When a drone is packed, each folded arm's 30 mm tube has to be caught by a piece on the next arm's hinge and pulled free by hand. The piece swings on a vertical M4 bolt between lugs 32 mm apart, 29 mm beside its own arm's axis; swung out 142° from its parked position, it meets the tube at the lugs' mid-height, 65 mm from the bolt and square to it, and may stop against the hinge's round neck, 45.2 mm across about the arm's axis and from 2 to 16 mm outward of the bolt. Toward the drone's centre the lugs reach up to 8.3 mm from the bolt in the piece's way. Parked, it points toward the drone's centre along a flat face 20.5 mm from the arm's axis, with 90 mm free; road jolts pull with about 35 N, and 240 are needed a year.

The tube must go in and out by hand, so the piece ends in a springy fork. Its seat is 31 mm across and its mouth about 28.5 mm, so each prong gives about 0.75 mm as the 30 mm tube snaps past. Whether that holds 35 N is to be tested.

PA12 stands repeated springing. It is sintered with the fork flat, so the prongs bend along the layers. The plate is 8 mm thick, with pockets 5 mm deep that leave a 3 mm web and 1.5 mm ribs.

A barrel 12 mm across and 31.6 mm long stands between the lugs, with a 4.2 mm bore for the bolt. Sintered parts scatter by 0.2 to 0.3 mm, so many barrels of the full 32 mm would not go in. The shorter one has 0.2 mm of play a side, and the bolt's nut draws the lugs onto it. The plate is lower beside the barrel, so that it swings between the lugs. One pad rests on the flat face when parked, and a tab meets the neck at 142°. The fork's tip is 79 mm from the bolt, within the 90 mm.

The model, in build123d:

```python
"""Arm holder. Swings out to take the next arm's tube when that is folded."""

from build123d import *

CUT = Mode.SUBTRACT
INNER_AF = 35
SOCKET_WALL = 3
SOCKET_AF = INNER_AF + 2 * SOCKET_WALL
TUBE_D = 30
NECK_R = 22.6
HOLDER_Y = 29
HOLDER_R = 6
HOLDER_HALF = 16
SEAT_PLAY = 0.2  # a side, between the barrel and the lugs
HOLDER_T = 8
FORK_L, FORK_R, FORK_TIP, FORK_MOUTH, HOLDER_SWING = 65, 22, 14, 28, 142
HOLDER_EAR, HOLDER_WAIST, HOLDER_RIB = (9, 23.5), (34, 15), 1.5  # from the pivot, and half the height there
HOLDER_ARCS, HOLDER_SPOKES = (22, 29, 36, 43, 50), (0, 13, 50, 78, 104)  # ribs about the fork's centre: radii, bearings


def annulus(inner, outer):
    with BuildSketch() as outline:
        Circle(outer)
        Circle(inner, mode=CUT)
    return outline.sketch


face = Plane.XZ.offset(-HOLDER_T / 2)
rest, (ear, high), (waist, low) = HOLDER_Y - SOCKET_AF / 2, HOLDER_EAR, HOLDER_WAIST
with BuildPart() as holder:
    with BuildSketch() as outline:
        with BuildLine():
            Polyline((0, HOLDER_HALF - 0.5), (-ear, HOLDER_HALF - 0.5), (-ear, high))
            Spline((-ear, high), (-waist, low), (-FORK_L + 2, FORK_R), (-FORK_L - FORK_TIP, FORK_R - 4), tangents=((-1, -0.15), (-1, -0.5)))
            Polyline((-FORK_L - FORK_TIP, FORK_R - 4), (-FORK_L - FORK_TIP, FORK_MOUTH / 2 + 2), (-FORK_L - 5, FORK_MOUTH / 2), (-FORK_L, 0))
            mirror(about=Plane.XZ)
            Line((0, HOLDER_HALF - 0.5), (0, 0.5 - HOLDER_HALF))
        make_face()
        with Locations((-FORK_L, 0)):
            Circle(TUBE_D / 2 + 0.5, mode=CUT)
    extrude(face * outline.sketch, HOLDER_T)
    with BuildSketch() as cells:
        add(outline.sketch)
        offset(amount=-HOLDER_RIB, kind=Kind.INTERSECTION)
        Rectangle(2 * (ear + 3), 2 * high, mode=CUT)
        with Locations((-FORK_L, 0)):
            add([annulus(r, r + HOLDER_RIB) for r in HOLDER_ARCS], mode=CUT)
            for bearing in {way * a for a in HOLDER_SPOKES for way in (-1, 1)}:
                Rectangle(FORK_L, HOLDER_RIB, rotation=bearing, align=(Align.MIN, Align.CENTER), mode=CUT)
    extrude([face * cell for cell in cells.faces() if cell.area > 5], HOLDER_T - 3, face.z_dir, mode=CUT)
    Cylinder(HOLDER_R, 2 * (HOLDER_HALF - SEAT_PLAY))
    with Locations((-38, -rest / 2 - 1.5, 0)):
        Box(6, rest - 3, 10)  # rests on the flat face beside the arm when parked
    with Locations(Rot(0, 0, HOLDER_SWING) * Pos(5.5, (NECK_R - HOLDER_Y) / 2, 0)):
        Box(7, HOLDER_Y - NECK_R, 6)  # stop tab: it meets the neck when the holder is out
    Cylinder(2.1, 2 * HOLDER_HALF, mode=CUT)

result = holder.part
```
